Design the cover of an outdoor oil-filled transformer tank, 300 a year, which is held to a flange of 772 x 464 mm by 26 M10 bolts on a rectangle of 740 x 430 mm, nine along each long side and six along each short one. Measured from its centre, x to the right and y to the rear, it receives a non-magnetic plate of 312 x 84 mm with 20 mm corner radii at (-129, -115), which holds the three bushings of the 650 A output; three 152 A bushings in 28 mm holes at x = 110, 182 and 254, y = -115; a 50 mm sleeve at (55, 42); an 18 mm thermometer well at (-125, -10); and M30 ports at (296, -15), (265, 105) and (-296, 35). The whole station is lifted by two eyes welded on at (±225, 0), with 3750 N each, while the air cushion may press upward with 30 kPa.

The lift sets the thickness. I take a 300 mm wide strip round each eye, spanning 430 mm between the bolt rows and weakened by the 31 mm port hole. At 8 mm it sees 3750 x 430 / 4 / (269 x 8² / 6) = 140 MPa, and the pressure adds about 70 MPa. S235 bears that narrowly; the lift is to be tested. In 6 mm plate the lift alone would reach 250 MPa, over the yield point.

The cover is one flat plate, so laser cutting makes the outline and every opening in one set-up, true to each other.

The opening for the non-magnetic plate is 0.2 mm larger on each side, for welding. Without that plate, magnetic steel would ring each 650 A phase and heat up. The 152 A bushings pass straight through the steel, since their current is a quarter as large.

Sleeve and well have 0.4 mm of play in their holes. The bolt holes are 11 mm. The cover is painted after welding.

CAD program (FreeCAD, mm):

```python
"""Tank cover."""

import FreeCAD as App
import Part
from FreeCAD import Vector

COVER_W, COVER_D, COVER_T, COVER_R = 772, 464, 8, 6
WELD_GAP = 0.2
BOLT_X, BOLT_Y = 370, 215
BOLTS_LONG, BOLTS_SHORT = 9, 6
PORT_THREAD = 30
PORTS = {"filler": (296, -15), "valve": (265, 105), "level": (-296, 35)}
WELL_X = -125
WELL_Y = -10
WELL_D = 18
BUSHING_Y = -115
OUTPUT_X, INPUT_X = (-243, -129, -15), (110, 182, 254)
OUTPUT_SPAN = OUTPUT_X[2] - OUTPUT_X[0]
INSERT_W, INSERT_R = 84, 20  # the output bushings share a non-magnetic plate
INPUT = {"hole": 28}
TAP_X, TAP_Y = 55, 42
SLEEVE_D = 50
CLEAR = {4: 4.5, 5: 5.5, 6: 6.6, 8: 9, 10: 11, 12: 13.5, 20: 21}
COVER_BOLTS = [(BOLT_X * (2 * i / (BOLTS_LONG - 1) - 1), BOLT_Y * (2 * j / (BOLTS_SHORT - 1) - 1))
               for i in range(BOLTS_LONG) for j in range(BOLTS_SHORT) if i in (0, BOLTS_LONG - 1) or j in (0, BOLTS_SHORT - 1)]


def pegs(d, start, end, at=((0, 0),)):
    """Cylinders from start to end along Z; at gives their x and y."""
    return [Part.makeCylinder(d / 2, end - start, Vector(x, y, start)) for x, y in at]


def slab(width, depth, z0, z1, radius, at=(0, 0)):
    """A plate with round corners."""
    box = Part.makeBox(width, depth, z1 - z0, Vector(at[0] - width / 2, at[1] - depth / 2, z0))
    corners = [e for e in box.Edges if e.BoundBox.ZLength > (z1 - z0) / 2]
    return box.makeFillet(radius, corners)


def cover_blank(thickness, hole=CLEAR[10]):
    blank = slab(COVER_W, COVER_D, 0, thickness, COVER_R)
    return blank.cut(pegs(hole, 0, thickness, COVER_BOLTS))


part = cover_blank(COVER_T)
part = part.cut(slab(OUTPUT_SPAN + INSERT_W + 2 * WELD_GAP, INSERT_W + 2 * WELD_GAP, 0, COVER_T, INSERT_R, (OUTPUT_X[1], BUSHING_Y)))
part = part.cut(pegs(INPUT["hole"], 0, COVER_T, [(x, BUSHING_Y) for x in INPUT_X]))
part = part.cut(pegs(SLEEVE_D + 0.4, 0, COVER_T, [(TAP_X, TAP_Y)]))
part = part.cut(pegs(PORT_THREAD + 1, 0, COVER_T, PORTS.values()))
part = part.cut(pegs(WELL_D + 0.4, 0, COVER_T, [(WELL_X, WELL_Y)]))

result = part
Part.show(result)
```
